The face gives a small toy robot its character and takes the first knock when the toy runs into something. Heights are in mm above the wheel axle.

- It carries two bought self-adhesive eyes of 22 mm diameter, side by side, with their centres at about 38.
- It stands across the upper end of a neck plate, 2.5 thick, whose middle lies 2 mm to the right of the axle's middle, seen from behind. The neck has a slit 2.4 wide, from its top at 28 down to 22. The face is pushed down into it by hand and must stay upright.
- A knock of 10 N from the front, at eye level.
- Nothing above 55, nothing below 10, and no wider than 60.
- For children of six and over, indoors. 20,000 are needed each year.

A plate that grips in a 2.4 mm slit and gives two stickers a flat ground is best cut from 2.5 mm plywood. The laser follows any outline at no extra effort, so the shape can follow the eyes.

Two round lobes of 11.25 mm radius, 23.5 mm apart, leave a rim of 0.25 mm round each eye and 1.5 mm between the eyes. The face is 46 mm wide. Below the lobes it narrows in two hollow curves to a stem about 8 mm wide, and the valley between the lobes is rounded to 2 mm.

The stem's slit runs from its lower edge at 16 up to 22, where it meets the end of the neck's slit. Each plate then holds the other over 6 mm.

A 10 N knock bends the face over the neck's top with 10 x 10.3 = 103 N mm. It is about 32 mm wide there, so the stress is 3 MPa.

The model, in build123d:

```python
"""Face plate. Two lobes on a waisted stem.

Drawn lying flat: x runs across from the neck's middle, y is the height above the axle, and z runs from the rear face to the front.
"""

import math
from build123d import *

PLY = 2.5  # three-ply basswood, ordered sanded to this thickness
GRIP = 0.1  # slots are this much smaller than what is pushed into them; trial cuts hold their width within 0.05
SLOT = PLY - GRIP
LEAD_IN = 0.5  # at the slit's mouth
FACE_BOTTOM = 16
HALVING_Z = 22  # where the slits of face and neck meet
STEM_W = 8
LOBE_R = 11.25
EYE_PITCH = 23.5
EYE_Z = 38.3
CHEEK_R = 12
BROW_ANGLE = 40
BROW_R = 2


def polar(radius, degrees):
    return radius * math.cos(math.radians(degrees)), radius * math.sin(math.radians(degrees))


def corners(sketch, *points):
    """The sketch's corner nearest to each point."""
    return [sketch.vertices().sort_by_distance((*point, 0))[0] for point in points]


def slit(depth):
    """Half of a cross-halving: it runs from its mouth at the origin along +x, and has a lead-in."""
    half = [(-LEAD_IN, SLOT / 2 + LEAD_IN), (0, SLOT / 2 + LEAD_IN), (LEAD_IN, SLOT / 2), (depth, SLOT / 2)]
    with BuildSketch() as outline:
        Polygon(*[(x, -y) for x, y in half], *reversed(half), align=None)
    return outline.sketch


lobe = Vector(EYE_PITCH / 2, EYE_Z)
cheek_x = STEM_W / 2 + CHEEK_R
cheek = Vector(cheek_x, EYE_Z - math.sqrt((LOBE_R + CHEEK_R) ** 2 - (cheek_x - lobe.X) ** 2))
jaw = lobe + (cheek - lobe).normalized() * LOBE_R
chin = Vector(cheek.X - math.sqrt(CHEEK_R**2 - (FACE_BOTTOM - cheek.Y) ** 2), FACE_BOTTOM)
brow = lobe + Vector(polar(LOBE_R, 90 + BROW_ANGLE))
valley = (0, brow.Y - brow.X * math.tan(math.radians(BROW_ANGLE)))
with BuildPart() as face:
    with BuildSketch() as outline:
        with BuildLine():
            Line((0, FACE_BOTTOM), chin)
            RadiusArc(chin, jaw, CHEEK_R)
            ThreePointArc(jaw, lobe + Vector(LOBE_R, 0), brow)
            Line(brow, valley)
            mirror(about=Plane.YZ)
        make_face()
        fillet(corners(outline, valley), BROW_R)
        with Locations((0, FACE_BOTTOM)):  # for the neck
            add(slit(HALVING_Z - FACE_BOTTOM), rotation=90, mode=Mode.SUBTRACT)
    extrude(amount=PLY)

result = face.part
```
